Where a towing tiller hinges in its fork, a bearing sleeve is needed across the tiller's leg, 200 a year. The fork's inner faces are 60 mm apart, and the leg between them is a rectangular steel tube 50.8 mm wide and 25.4 mm deep with 1.9 mm walls. A plastic bush enters the sleeve from each end, 12 mm outside and 9 mm long behind a flange 1 mm thick, and runs on a fixed 10 mm pin. Someone leaning on the tiller's end stop puts 5.5 kN on this joint.

The load goes from the bushes into two thin tube walls, so the sleeve's outside diameter is the choice that counts. At 15.7 mm, 5.5 kN presses on the leg's walls with 5,500 / (2 x 1.9 x 15.7) = 92 MPa. It still leaves nearly 5 mm of leg in front of it and behind it.

It is turned from S235 bar, which welds well, and drilled to 11.7 mm. The welds lie over the bushes' seats and draw the 1.8 mm wall in, so the bore is reamed to its 12 mm only after welding, right through, and both bushes share one axis. The bore is masked when the tiller is painted.

The length is 57.6 mm: the fork's 60 mm less two flanges and 0.2 mm of play a side. The sleeve thus stands 3.4 mm out of the leg at each end, which gives room for a weld all round. Small chamfers lead the bushes in.

The model, in CadQuery:

```python
"""Pivot tube."""

import cadquery as cq

LEAD_IN = 0.5
PLAY = 0.2
KINGPIN_BODY_D = 60
CHEEK_Y = KINGPIN_BODY_D / 2
PIVOT_TUBE_D = 15.875
BUSH_D = 12
BUSH_FLANGE_T = 1
PIVOT_TUBE_L = 2 * (CHEEK_Y - BUSH_FLANGE_T - PLAY)

outside = PIVOT_TUBE_D - 0.2
inside = BUSH_D
length = PIVOT_TUBE_L

tube = (
    cq.Workplane("XY")
    .circle(outside / 2)
    .circle(inside / 2)
    .extrude(length)
    .faces("|Z")
    .edges()
    .chamfer(min(LEAD_IN, (outside - inside) / 10))
)

result = tube
```
